Please design the right-hand side wall of an RF enclosure, 300 a year. It carries two fans that draw in 40 m³/h of room air. Take y from the box's front and z from its underside; the wall's outer face is the third datum.

- Fans: 80 mm square, 25 deep, centres at y 97.5 and 180, z 47, with through screws M4 on a 71.5 mm square.
- Front plate: y 0 to 10, with M3 threads in its edge at y 5, z 7.5, 53 and 92.5.
- Rear wall: M3 nut at y 222, z 92.5.
- Floor top at z 2, lid underside at z 102. M3 screws come through both, 8 mm in from the outer face, at y 68, 141 and 220.
- A 3 mm pin drops from the lid at y 105, also 8 mm in.
- The floor's rear bend starts at y 225.5.

Total length is 230. Vent openings may be 4 mm wide at most, and no screw head may stand out except the one at z 53.

The wall must join floor, lid and front plate and still let air through, so I fold it as a channel from 2 mm 5052 sheet. Two 14 mm flanges take clinch nuts for the floor and lid screws. They start at y 20, behind the front plate, with 2 mm bend reliefs, and the lower one stops at y 225.5 to clear the floor's bend. A 5.3 mm hole in the top flange takes the lid's pin.

Each fan gets 216 holes of 3.2 mm at 4.8 mm pitch, which leaves webs of 1.6 mm. Both fields together open 3,470 mm², but the fans' 35 mm hubs and the frames round their 76.4 mm bores cover some 60 holes of each. That leaves about 2,500 mm², so 40 m³/h enters at 4.4 m/s. A turret punch suits so many equal round holes.

The M4 countersinks for the fans are 1.75 mm deep, which 2 mm sheet just holds. The hole at z 53 is plain, for a pan head that bonds the panel to the plate. The outside is painted, but masked 7 mm across round this hole, as the head makes no contact through paint.

The model, in CadQuery:

```python
"""Fan panel."""

import cadquery as cq

WIDTH, LENGTH, HEIGHT = 200, 230, 104
SHEET, BEND_R, FLANGE, RELIEF = 2, 2, 14, 2
BEND = SHEET + BEND_R
TOP = HEIGHT - SHEET
FLANGE_FROM, FOOT_TO = 20, 225.5  # the side panels' flanges along y
TAB_Z = 92.5
TAB_Y = 222
EDGE_X = 92
EDGE_YS = (68, 141, 220)
PLATE = 10
SIDE_SCREWS = [(PLATE / 2, 7.5), (PLATE / 2, TAB_Z), (TAB_Y, TAB_Z)]
SIDE_BOND = (PLATE / 2, 53)
LID_PINS = [(x, 105) for x in (EDGE_X, -EDGE_X)]  # they lock the side panels until the interlocked lid is off
SINK = 6
SINK_M4 = 8
CLEAR = {2: 2.4, 3: 3.4, 4: 4.5, 5: 5.3}
CLINCH = {3: 4.2, 4: 5.4, 5: 6.4}
VENT_D, VENT_PITCH = 3.2, 4.8
FANS, FAN_Z = (97.5, 180), 47
FAN_P = 71.5
FAN_SCREWS = [(y + a * FAN_P / 2, FAN_Z + b * FAN_P / 2) for y in FANS for a in (-1, 1) for b in (-1, 1)]


def vent_rows(u, v, counts):
    return [((u - (n - 1) * VENT_PITCH / 2, v + (k - len(counts) // 2) * VENT_PITCH), n) for k, n in enumerate(counts)]


FAN_VENTS = [row for y in FANS for row in vent_rows(y, FAN_Z, (11, 12, *(15, 16) * 5, 15, 12, 11))]


def block(xs, ys, zs):
    size = [b - a for a, b in (xs, ys, zs)]
    return cq.Workplane("XY", origin=(xs[0], ys[0], zs[0])).box(*size, centered=False)


tip, inner = -FLANGE, -SHEET
nuts = [(EDGE_X - WIDTH / 2, y) for y in EDGE_YS]
vents = [(u + k * VENT_PITCH, v) for (u, v), n in FAN_VENTS for k in range(n)]

side = cq.Workplane("YZ")
top = cq.Workplane("XY", origin=(0, 0, TOP))
bottom = cq.Workplane("XY", origin=(0, 0, 2 * SHEET))

panel = (
    cq.Workplane("XZ", origin=(0, FLANGE_FROM, 0))
    .moveTo(tip, SHEET)
    .lineTo(-BEND, SHEET)
    .tangentArcPoint((0, SHEET + BEND), relative=False)
    .lineTo(0, TOP - BEND)
    .tangentArcPoint((-BEND, TOP), relative=False)
    .lineTo(tip, TOP)
    .lineTo(tip, TOP - SHEET)
    .lineTo(inner - BEND_R, TOP - SHEET)
    .tangentArcPoint((inner, TOP - SHEET - BEND_R), relative=False)
    .lineTo(inner, 2 * SHEET + BEND_R)
    .tangentArcPoint((inner - BEND_R, 2 * SHEET), relative=False)
    .lineTo(tip, 2 * SHEET)
    .close()
    .extrude(-(LENGTH - FLANGE_FROM))
    .union(block((inner, 0), (0, FLANGE_FROM - RELIEF), (SHEET, TOP)))
    .union(block((inner, 0), (0, FLANGE_FROM), (1.5 * SHEET + BEND, TOP - BEND - SHEET / 2)))
    .cut(block((tip, 0), (FOOT_TO, LENGTH), (0, SHEET + BEND)))
)

panel = (
    panel
    .copyWorkplane(top).pushPoints(nuts).hole(CLINCH[3], SHEET)
    .copyWorkplane(bottom).pushPoints(nuts).hole(CLINCH[3], SHEET)
    .copyWorkplane(top).pushPoints([(nuts[0][0], LID_PINS[0][1])]).hole(CLEAR[5], SHEET)
    .copyWorkplane(side).pushPoints(SIDE_SCREWS).cskHole(CLEAR[3], SINK, 90, SHEET)
    .copyWorkplane(side).pushPoints(FAN_SCREWS).cskHole(CLEAR[4], SINK_M4, 90, SHEET)
    .copyWorkplane(side).pushPoints([SIDE_BOND]).hole(CLEAR[3], SHEET)
    .copyWorkplane(side).pushPoints(vents).circle(VENT_D / 2).cutBlind(inner)
)

result = panel
```
